This is the head of a table-top drawing toy, 100,000 a year; it covers the works and takes the knocks. Heights are from the table, x right and y rearward from the body's axis.

It sits on the base at 52, radius 52.3, over a lip of radius 51.2, 2 high. Screws of 2.6×8 rise at (±31.5, -20, 88) and (±21, 39, 80). Arms at both sides need y -24 to 31 open up to 60. The lift must stop at 68.5, near (±32, -29).

A board hangs at 104 from (±11.5, -14) and (0, 0), a card guide at 108.5 from (±26, 20.5), on 2.2 screws; cards are 41×1. A 55.8×1.5 disc looks forward from (0, -44.5, 83.4), tipped up 4.5°, with two 1.5 pegs straight back at x ±20; a 28 speaker looks back at (0, 44, 82). Keys of 13.5×11.5 and 9.8×8.8 pass at (0, -23.5) and (±16.9, -26); flanges with their tops at 111 keep them in. Cat's ears, under 140.

Nearly everything here hangs from the dome, so I want one injection moulding with its bosses built in. ABS takes knocks and accepts thread-forming screws. The wall is 2 mm, and the ears are hollow, so they cool with the rest; they run into the dome with a 4 mm blend.

Bosses are 5.2 mm across for the 2.6 screws and 4.6 mm for the 2.2 ones. The long ones are cored far beyond the screw, up to the dome, to keep thick spots off the visible face. The arm openings run down to the seam, so the core forms them without slides. Only the disc's recess and the sound slots at the back need slides.

The card opening is 42 x 2.2 mm and flares outward, so a child finds it. Keys get 0.2 mm all round. Two ribs, 0.9 mm at their free edge, end the lift at 68.5. The speaker's rim slides up grooves in two more ribs. If the grooves ended at 89.5, where the rim stops, these two would be solid above, about 3.2 x 3 mm where they run into the 2 mm dome, and would leave sink marks on the back of the head. So the grooves run on up to the dome, 0.9 mm wide above the stop and 0.7 mm at the dome, too narrow for the 1.1 mm rim. The walls round them are about 1.2 mm at the dome, 60% of its thickness; with the draft, the thinnest are about 0.65 mm at their lower end. They meet the dome at a slant, which thickens it to about 2.8 mm there, so a faint mark may remain.

The model, in CadQuery:

```python
"""Upper shell."""

import math
import cadquery as cq

BODY_R, SEAM_Z, WALL = 52.3, 52, 2
HEAD = [(BODY_R, SEAM_Z), (52, 68), (51.3, 80), (49.9, 91), (47.7, 99.5), (44.2, 106.7), (38.5, 113), (31, 118.2), (22, 121.8), (11, 123.8), (0, 124.3)]
EAR = [(24, -46), (21.9, -36.5), (19.8, -27), (17.6, -19), (15.3, -12.5), (12.9, -7.3), (10.2, -3.7), (6, -1.1), (1, 0)]
EAR_TIP, EAR_LEAN, EAR_SLIM, EAR_BLEND = (33, -1.5, 127.4), 8, 0.82, 4
EAR_HOLLOW = (-10.5, 5.5, 1.9)  # in the front of each ear: height, spread, depth
LIP_T, LIP_H = 1, 2  # locating lip at the seam
SILL_Z, LINTEL_Z, SLOT_FRONT, SLOT_BACK, SLOT_R, SLOT_BLEND = 43.4, 60.4, -24.4, 31.5, 2, 0.5
POSTS = [(31.5, -20), (-31.5, -20), (21, 39), (-21, 39)]  # screw wells
POST_TOPS, POST_ROOTS = [88, 88, 80, 80], [110.5, 110.5, 101.5, 101.5]  # where a well meets its boss in the head, and where that boss meets the dome
STOP_R, STOP_TURN = 43, -42  # two ribs in the head end the carriage's rise
DRAFT = 0.6
PLAY = 0.1  # a side, between moulded pieces that slip together
FACE_D, FACE_T, FACE_Y, FACE_Z, FACE_TILT = 55.8, 1.5, -44.5, 83.4, 4.5
BROW_BLEND, BROW_RIM_R = 4, 0.3
FACE_PLANE = cq.Plane(cq.Location((0, FACE_Y, FACE_Z), (1, 0, 0), 90 - FACE_TILT))
FACE_PEGS, FACE_PEG_D = [(-20, 0), (20, 0)], 1.5
MIDDLE_BUTTON, MIDDLE_BUTTON_Y = (13.5, 11.5, 4), -23.5  # width, depth, corner radius
SIDE_BUTTON, SIDE_BUTTON_R, SIDE_BUTTON_TURN = (9.8, 8.8, 4.3), 31, 33
BUTTON_FLANGE_Z, BUTTON_GAP, BUTTON_FLOAT = 111, 0.2, 0.5  # a button rests on its switch and is free to rise
BUTTON_PLACES = [
    cq.Location((0, MIDDLE_BUTTON_Y, 0)),
    *(cq.Location((0, 0, 0), (0, 0, 1), s * SIDE_BUTTON_TURN) * cq.Location((0, -SIDE_BUTTON_R, 0)) for s in (1, -1)),
]
LIFT_RANGE = (-0.8, 7)
SKIRT_R = 46
COVER_TOP = 61.5
MAIN_TOP, MAIN_SCREWS, MAIN_BOSS_ROOTS = 104, [(11.5, -14), (-11.5, -14), (0, 0)], [120.4, 120.4, 122]
CARD_Y = 20.5
CARD_W = 42
CARD_GAP = 2.2
GUIDE_TOP = 108.5
CARD_FLARE = 2.2
CARD_FLARE_Z = 115
GUIDE_SCREWS = [(26, CARD_Y), (-26, CARD_Y)]
SPEAKER_D = 28
SPEAKER_RIM_T = 1.1
SPEAKER_Y = 44
SPEAKER_Z = 82
SMALL_PILOT, SMALL_BOSS, LARGE_PILOT, LARGE_BOSS = 1.75, 4.6, 2.05, 5.2


def turned(points):
    """A solid of revolution about z from (radius, height) corners."""
    return cq.Workplane("XZ").polyline(points).close().revolve(360, (0, 0, 0), (0, 1, 0))


def placed(solid, places):
    """Copies of a solid at the given locations."""
    return cq.Workplane().newObject([solid.val().moved(place) for place in places])


def on_face(solid):
    """A solid moved from the XY plane to the face's plane."""
    return placed(solid, [FACE_PLANE.location])


def inset_point(curve, along, inset):
    """The point that lies inset from a rising outline."""
    tangent = curve.tangentAt(along)
    return curve.positionAt(along) + cq.Vector(-tangent.y, tangent.x, 0) * inset


def dome(inset=0):
    """A solid of revolution about z under a smooth outline, or the room that lies inset from it."""
    points, ends = HEAD, [(-0.016, 1), (-1, 0)]
    if inset:
        curve = cq.Edge.makeSpline([cq.Vector(*p) for p in points], [cq.Vector(*e) for e in ends])
        points = [inset_point(curve, k / 16, inset).toTuple()[:2] for k in range(17)]
        ends = [curve.tangentAt(t).toTuple()[:2] for t in (0, 1)]
    return (
        cq.Workplane("YZ")
        .spline(points, tangents=ends)
        .lineTo(0, points[0][1])
        .close()
        .revolve(360, (0, 0, 0), (0, 1, 0))
    )


def oval(points, depth, inset=0, hollow=(0, 1, 0), count=14):
    """A loft through oval sections under a smooth outline; each is depth times as long in y as in x, and may be hollow in front."""
    curve = cq.Edge.makeSpline([cq.Vector(*p) for p in points])
    sections = []
    for k in range(count + 1):
        along = 1 - (1 - k / count) ** 1.3
        edge = curve.positionAt(along)
        step = inset_point(curve, along, inset) - edge
        ring = [
            cq.Vector(
                -(edge.x + step.x) * math.cos(n * math.pi / 6),
                (edge.x * depth + step.x) * math.sin(n * math.pi / 6),
                edge.y + step.y,
            )
            for n in range(12)
        ]
        ring[9] = ring[9] + cq.Vector(0, hollow[2] * math.exp(-(((edge.y - hollow[0]) / hollow[1]) ** 2)), 0)
        sections.append(cq.Wire.assembleEdges([cq.Edge.makeSpline(ring, periodic=True, parameters=list(range(13)))]))
    return cq.Workplane(obj=cq.Solid.makeLoft(sections))


def pegs(places, d, start, end, draft=DRAFT):
    """Round bosses along z: d across at start, and wider by the draft toward end."""
    far = d / 2 + abs(end - start) * math.tan(math.radians(draft))
    peg = turned([(0, start), (d / 2, start), (far, end), (0, end)])
    return placed(peg, [cq.Location((x, y, 0)) for x, y in places])


def pilots(places, d, mouth, end, grip=None):
    """Pilot holes with a lead-in, for thread-forming screws or pins; beyond the depth grip they are drafted."""
    depth = end - mouth
    core = [(d / 2, mouth + grip), (d / 2 - (depth - grip) * math.tan(math.radians(DRAFT)), end)] if grip else [(d / 2, end)]
    hole = turned([(0, mouth), (d / 2 + 0.3, mouth), (d / 2, mouth + 0.3), *core, (0, end)])
    return placed(hole, [cq.Location((x, y, 0)) for x, y in places])


def rounded_rect(width, depth, radius, z):
    return cq.Sketch().rect(width, depth).vertices().fillet(radius).moved(cq.Location((0, 0, z)))


def pad(width, depth, radius, start, end, draft=DRAFT):
    """A rounded rectangle at start, wider by the draft toward end."""
    grow = abs(end - start) * math.tan(math.radians(draft))
    return (
        cq.Workplane()
        .placeSketch(
            rounded_rect(width, depth, radius, start),
            rounded_rect(width + 2 * grow, depth + 2 * grow, radius + grow, end),
        )
        .loft(ruled=True)
    )


def rib(a, b, thickness, start, end):
    """A straight rib from a to b in plan, thickness wide at its free edge (start) and drafted toward end."""
    run_x, run_y = b[0] - a[0], b[1] - a[1]
    length, grow = math.hypot(run_x, run_y), 2 * abs(end - start) * math.tan(math.radians(DRAFT))
    return (
        cq.Workplane("XY", origin=(0, 0, start))
        .rect(length, thickness)
        .workplane(offset=end - start)
        .rect(length + grow, thickness + grow)
        .loft(ruled=True)
        .rotate((0, 0, 0), (0, 0, 1), math.degrees(math.atan2(run_y, run_x)))
        .translate(((a[0] + b[0]) / 2, (a[1] + b[1]) / 2, 0))
    )


def both(shape):
    return cq.Workplane().newObject([shape.val(), shape.val().mirror("YZ")])


def ears(inset=0):
    ear = oval(EAR, EAR_SLIM, inset, EAR_HOLLOW)
    return both(placed(ear, [cq.Location(EAR_TIP, (0, 1, 0), EAR_LEAN)]))


def arm_slots():
    """The two side slots, widest at the seam."""
    lean, front, back = 0.2, SLOT_FRONT, SLOT_BACK
    outline = (
        cq.Sketch()
        .polygon([
            (front + lean, SILL_Z),
            (back - lean, SILL_Z),
            (back, SEAM_Z),
            (back - lean, LINTEL_Z),
            (front + lean, LINTEL_Z),
            (front, SEAM_Z),
            (front + lean, SILL_Z),
        ])
        .vertices("<Y or >Y")
        .fillet(SLOT_R)
    )
    skirt = cq.Workplane().circle(SKIRT_R).extrude(2 * LINTEL_Z)
    return cq.Workplane("YZ").placeSketch(outline).extrude(60, both=True).cut(skirt)


def on_slot_rim(edge):
    """Whether an edge is one in which the side slots meet the outside of the shell."""
    return all(
        math.hypot(p.x, p.y) > BODY_R - 0.3
        and SLOT_FRONT - 0.01 < p.y < SLOT_BACK + 0.01
        and SILL_Z - 0.01 < p.z < LINTEL_Z + 0.01
        for p in (edge.positionAt(t) for t in (0, 0.5, 1))
    )


def on_brow_rim(edge):
    """Whether an edge is one in which the wall of the face's seat meets the outside of the shell."""
    points = [FACE_PLANE.toLocalCoords(edge.positionAt(t)) for t in (0, 0.5, 1)]
    return all(p.z > 0.5 and abs(math.hypot(p.x, p.y) - (face_r + 0.07 + 0.1 * p.z)) < 0.01 for p in points)


def face_backing(wall):
    """The face's seat and the dish round it, seen from inside."""
    r = FACE_D / 2 - 0.1 + wall
    return on_face(turned([(0, -FACE_T - wall), (r, -FACE_T - wall), (r + 1.7, 12), (0, 12)]))


def face_pegs(more=0):
    """Two pegs along y behind the face."""
    return (
        cq.Workplane("XZ", origin=(0, FACE_Y + FACE_T / 2, FACE_Z))
        .pushPoints(FACE_PEGS)
        .circle(FACE_PEG_D / 2 + more)
        .extrude(-(2.8 + 20 * more))
    )


def button_pads(more, start, end):
    """A pad at each button, larger than the button by more a side."""
    sizes = (MIDDLE_BUTTON, SIDE_BUTTON, SIDE_BUTTON)
    return cq.Workplane().newObject([
        pad(w + 2 * more, d + 2 * more, r + more, start, end).val().moved(place)
        for place, (w, d, r) in zip(BUTTON_PLACES, sizes)
    ])


def card_slot(more=0):
    """The way for the card, with a funnel at its mouth."""
    sections = [
        rounded_rect(CARD_W + 2 * (more + flare), CARD_GAP + 2 * (more + flare), 0.6 + more + flare, z)
        for z, flare in ((GUIDE_TOP + 0.2, 0), (CARD_FLARE_Z, 0.07), (126, CARD_FLARE))
    ]
    return cq.Workplane().placeSketch(*sections).loft(ruled=True).translate((0, CARD_Y, 0))


def grille():
    """Sound slots at the back."""
    rows = [(SPEAKER_Z + 3.4 * k, length) for k, length in zip(range(-2, 3), (14, 19, 21, 19, 14))]
    return cq.Workplane().newObject([
        pad(length, 1.7, 0.8, 47, 56, 1).rotate((0, 0, 0), (1, 0, 0), -90).translate((0, 0, z)).val()
        for z, length in rows
    ])


face_r, stop_z = FACE_D / 2 + PLAY, COVER_TOP + LIFT_RANGE[1]

# the speaker's rim slides up a groove in each of two ribs
edge = SPEAKER_D / 2
groove_y = SPEAKER_Y - SPEAKER_RIM_T / 2
channel = (
    pad(2.8, 2.65, 0.3, SPEAKER_Z - 6, 110, 0.5)
    .translate((edge - 0.5, SPEAKER_Y - 0.55, 0))
    .union(rib((edge + 0.4, SPEAKER_Y), (edge + 0.4, BODY_R), 0.8, SPEAKER_Z - 6, 110))
    .cut(pad(4.2, SPEAKER_RIM_T, 0.1, SPEAKER_Z + 7.5, SPEAKER_Z - 7, 0.5).translate((edge - 2, groove_y, 0)))
    # Above the rim's stop the groove runs on to the dome, too narrow for the rim, to keep a thick spot off the visible face
    .cut(pad(3.7, 0.5, 0.1, 111, SPEAKER_Z + 7, 0.5).translate((edge - 2, groove_y, 0)))
)

fittings = cq.Workplane()
for post, top in zip(POSTS, POST_TOPS):
    reach = BODY_R / math.hypot(*post)
    fittings = fittings.union(pegs([post], LARGE_BOSS, top, 126, 0.5))
    fittings = fittings.union(rib(post, (post[0] * reach, post[1] * reach), 0.9, top + 2, 118))
stop_x, stop_y = math.cos(math.radians(STOP_TURN)), math.sin(math.radians(STOP_TURN))
fittings = (
    fittings
    .union(both(rib((STOP_R * stop_x, STOP_R * stop_y), (BODY_R * stop_x, BODY_R * stop_y), 0.9, stop_z, 118)))
    .union(pegs(MAIN_SCREWS, SMALL_BOSS, MAIN_TOP, 126))
    .union(pegs(GUIDE_SCREWS, SMALL_BOSS, GUIDE_TOP, 126))
    .union(button_pads(1.5, BUTTON_FLANGE_Z + BUTTON_FLOAT, 126))
    .union(card_slot(more=1.1))
    .union(both(channel))
    .union(face_backing(WALL))
)

room = (
    dome(WALL)
    .union(ears(WALL))
    .cut(fittings)
    .union(turned([(0, SEAM_Z - 2), (BODY_R - LIP_T + 0.07, SEAM_Z - 2), (BODY_R - LIP_T, SEAM_Z + LIP_H + 0.2), (0, SEAM_Z + LIP_H + 0.2)]))
)

shell = (
    dome()
    .union(ears())
    .edges()
    .filter(lambda e: e.IsClosed() and e.Length() > 60 and e.Center().z > SEAM_Z + 1)
    .fillet(EAR_BLEND)
)

# the brow round the face
brow = turned([(0, 9), (face_r - 4, 9), (face_r + 4.2, -7), (0, -7)]).rotate((0, 0, 0), (0, 0, 1), 90)
seat = turned([(0, -FACE_T), (face_r - 0.08, -FACE_T), (face_r + 0.07, 0), (face_r + 1.27, 12), (0, 12)])
shell = (
    shell.union(on_face(brow))
    .edges()
    .filter(lambda e: e.geomType() == "BSPLINE" and e.Center().y < -30)
    .fillet(BROW_BLEND)
    .cut(on_face(seat))
    .edges()
    .filter(on_brow_rim)
    .fillet(BROW_RIM_R)
)

shell = (
    shell.cut(room)
    .cut(arm_slots())
    .cut(card_slot())
    .cut(button_pads(BUTTON_GAP, 126, BUTTON_FLANGE_Z))
    .cut(grille())
    .cut(face_pegs(PLAY))
    .edges()
    .filter(on_slot_rim)
    .fillet(SLOT_BLEND)
)

# every boss is cored down to the dome
shell = shell.cut(pilots(GUIDE_SCREWS, SMALL_PILOT, GUIDE_TOP, GUIDE_TOP + 6))
for post, top, root in zip(POSTS, POST_TOPS, POST_ROOTS):
    shell = shell.cut(pilots([post], LARGE_PILOT, top, root, 7))
for boss, root in zip(MAIN_SCREWS, MAIN_BOSS_ROOTS):
    shell = shell.cut(pilots([boss], SMALL_PILOT, MAIN_TOP, root, 6))

result = shell
```
